End plate of a robot's unloading tool. Everything hangs from its underside. Datum: the tool's axis, on the underside.
- Stem socket, 56 mm across, at the centre: four M5 threads on a 46 mm circle at 45°.
- Gripper, 30 × 32 mm, at x = 48: M5 threads at y ±9.
- Air nozzle, 26 × 32 mm, at x = −48: M5 threads at y ±9.
- Part sensor, 22 × 12 mm, centred at (50, −32) and turned 36° so that it looks between the fingers: M3 threads 12 mm apart along its length.
- Load: 300 N along the tool's axis at the gripper's fingers, which reach out to x = 105, if a moulding sticks.
- Works in an open mould, so corners must not scratch it.
- 400 a year.

All four neighbours fasten to one plane, so a flat plate does the job. Its outline is laser cut from 12 mm 6061-T6, which is light at the end of a long tool.

A stuck moulding pulls 300 N at up to x = 105, 89 mm from the nearest socket screws. Their two holes leave 49 mm of the plate's width, which bends with 300 × 89 / 1,176 = 23 MPa, so strength leaves ample room and the thickness serves stiffness.

The plate runs from x = −66 to 66 and is 60 mm wide. Only at the gripper's end does it widen to y = −50, to cover the sensor. All corners are rounded to 5 mm in plan for the mould's sake. That alone would leave the edges round both faces sharp from the cut, and they could still scratch it, so the outline has a 0.5 mm chamfer on both faces.

Holes are plain clearance, 5.5 mm for M5 and 3.4 mm for M3, because the threads are in the neighbours. They are drilled, as a laser does not cut such narrow holes cleanly through 12 mm. All screws go in from the outer face, where a key has free access.

CAD program (build123d, mm):

```python
"""Head plate."""

from build123d import *

HERE = Location()
CLEAR = {3: 3.4, 4: 4.5, 5: 5.5, 6: 6.6, 8: 9, 10: 11, 12: 13.5, 16: 17.5, 20: 22}
HANGS = (Align.CENTER, Align.CENTER, Align.MAX)


def up(z):
    return Pos(0, 0, z)


def spin(angle):
    return Rot(0, 0, angle)


def ring(at, circle, count, start=0):
    """Evenly spaced places on a pitch circle."""
    return [at * spin(start + 360 * k / count) * Pos(circle / 2, 0, 0) for k in range(count)]


def pair(at, dx, dy=0):
    return [at * Pos(i * dx / 2, i * dy / 2, 0) for i in (1, -1)]


def lifted(places, z):
    return [p * up(z) for p in places]


HEAD_T = 12
EDGE_BREAK = 0.5  # round both faces, so that they don't scratch the mould
HEAD_PLATE = [(-66, -30, 5), (24, -30, 5), (34, -50, 5), (66, -50, 5), (66, 30, 5), (-66, 30, 5)]
HEAD_SCREWS = ring(HERE, 46, 4, 45)
GRIPPER_SCREWS, NOZZLE_SCREWS = pair(Pos(48, 0, 0), 0, 18), pair(Pos(-48, 0, 0), 0, 18)
SENSOR_FOOT = Pos(50, -32, 0) * spin(36)
SENSOR_HOLES = pair(HERE, 12)
SENSOR_SCREWS = [SENSOR_FOOT * p for p in SENSOR_HOLES]


def outline(points):
    """A closed sketch. A third number rounds that corner, or chamfers it if negative."""
    if sum(a[0] * b[1] - b[0] * a[1] for a, b in zip(points, [*points[1:], points[0]])) < 0:
        points = points[::-1]
    with BuildSketch() as sketch:
        Polygon(*[p[:2] for p in points], align=None)
        for u, v, size in (p for p in points if len(p) > 2):
            corner = sketch.vertices().sort_by_distance((u, v, 0))[0]
            (fillet if size > 0 else chamfer)(corner, abs(size))
    return sketch.sketch


def drilled(places, d, depth):
    with Locations(*places):
        Cylinder(d / 2, depth, align=HANGS, mode=Mode.SUBTRACT)


with BuildPart() as plate:
    extrude(outline(HEAD_PLATE), HEAD_T)
    chamfer(plate.faces().filter_by(Axis.Z).edges(), EDGE_BREAK)
    drilled(lifted(HEAD_SCREWS + GRIPPER_SCREWS + NOZZLE_SCREWS, HEAD_T), CLEAR[5], HEAD_T)
    drilled(lifted(SENSOR_SCREWS, HEAD_T), CLEAR[3], HEAD_T)

result = plate.part
```
